A magnet coil of 220 turns of 0.56 mm enamelled wire has to be wound on a former and then pushed over the centre leg of an E core. The leg is 16 mm wide, 20 high and 24 long, but the stack may come out 0.6 mm higher. The windows beside it are 8 mm wide; above and below, at least 8.6 mm is free. From the leg's axis, two square solder pins, 1 mm thick and 9 long, stand at the rear, 14 mm up and 5 mm to either side, pointing rearward. The winding's ends are soldered to them. The coil works at 12 V and gives off under 1 W. One goes into each of 1,000 feeders a year.

The former must insulate, resist the wire's pull and stand a soldering iron for a moment, so I mould it in flame-retardant PA6 with 30% glass.

It is 23.6 long with 1.4 mm cheeks. That leaves 20.8 mm for the winding: about 33 turns a layer and seven layers, some 4.3 mm deep. The cheeks stand 6 mm above the tube, so there is room for tape too. They clear the outer legs by 0.6 mm.

The bore is 16.4 × 21.0 at its narrowest and takes the highest stack with 0.2 mm a side. The axis lies in the parting plane. The outside drafts both ways from there, and the bore widens from its middle to both ends. So the tube's walls are 1.2 mm thick at most and 0.9 at the corners next to the cheeks, and the cheeks thin to 1.0 at their upper and lower edges.

Two bosses, 4 mm across and 4 high, hold the pins in 1.2 mm holes, which grip the square corners. The wire's ends leave through a 1.5 mm slot in the rear cheek.

CAD program (CadQuery, mm):

```python
"""Bobbin. Its axis lies along y, in the mould's parting plane."""

import math

import cadquery as cq

CORE_LEG = 16
CORE_H = 20
BOBBIN_L, BOBBIN_CHEEK, BOBBIN_WALL, BOBBIN_RIM, BOBBIN_PLAY, STACK_PLAY = 23.6, 1.4, 1.4, 7.4, 0.2, 0.6
TAGS = [(x, BOBBIN_L / 2, 14) for x in (-5, 5)]
TAG_SEAT = 1.2
TAG_BOSS = 4
LEAD_SLOT = 1.5
DRAFT = 0.6


def round_leg(out):
    """Sizes of a rounded rectangle that lies so far outside the centre leg of the highest stack."""
    return CORE_LEG + 2 * out, CORE_H + STACK_PLAY + 2 * out, out


def trapezoid(base, rise, draft):
    """Corners of a trapezoid that stands on the middle of its base and narrows by the draft."""
    top = base / 2 - rise * math.tan(math.radians(draft))
    return [(-base / 2, 0), (base / 2, 0), (top, rise), (-top, rise)]


width, height, corner = round_leg(BOBBIN_WALL)
cheek_y = (BOBBIN_L - BOBBIN_CHEEK) / 2

tube = (
    cq.Workplane("XZ")
    .polyline(trapezoid(width, height / 2, DRAFT))
    .close()
    .extrude(cheek_y)
    .edges("|Y")
    .edges(">Z")
    .fillet(corner)
)
cheek = (
    cq.Workplane("YZ", origin=(0, -cheek_y, 0))
    .polyline(trapezoid(BOBBIN_CHEEK, height, DRAFT))
    .close()
    .extrude(width, both=True)
)

rim_width, rim_height, rim_corner = round_leg(BOBBIN_RIM)
rim = cq.Workplane("XZ").rect(rim_width, rim_height).extrude(BOBBIN_L).edges("|Y").fillet(rim_corner)

leg_width, leg_height, _ = round_leg(BOBBIN_PLAY)
flare = 2 * BOBBIN_L * math.tan(math.radians(DRAFT))
leg = (
    cq.Workplane("XZ")
    .rect(leg_width, leg_height)
    .workplane(offset=BOBBIN_L)
    .rect(leg_width + flare, leg_height + flare)
    .loft(ruled=True)
)

bobbin = tube.union(cheek).intersect(rim).cut(leg)
bobbin = bobbin.mirror("XZ", union=True)
bobbin = bobbin.mirror("XY", union=True)

tag_points = [(z, x) for x, _, z in TAGS]
bosses = (
    cq.Workplane("ZX", origin=(0, cheek_y, 0))
    .pushPoints(tag_points)
    .circle(TAG_BOSS / 2)
    .extrude(TAG_BOSS + BOBBIN_CHEEK / 2, taper=1)
)
seats = (
    cq.Workplane("ZX", origin=(0, BOBBIN_L / 2, 0))
    .pushPoints(tag_points)
    .circle(TAG_SEAT / 2)
    .extrude(TAG_BOSS)
)

# the winding's ends leave by this slot
lead_slot = (
    cq.Workplane("XZ", origin=(0, BOBBIN_L / 2, height / 2))
    .polyline(trapezoid(LEAD_SLOT, BOBBIN_RIM, -3))
    .close()
    .extrude(1.5 * BOBBIN_CHEEK, both=True)
)

result = bobbin.union(bosses).cut(seats).cut(lead_slot)
```
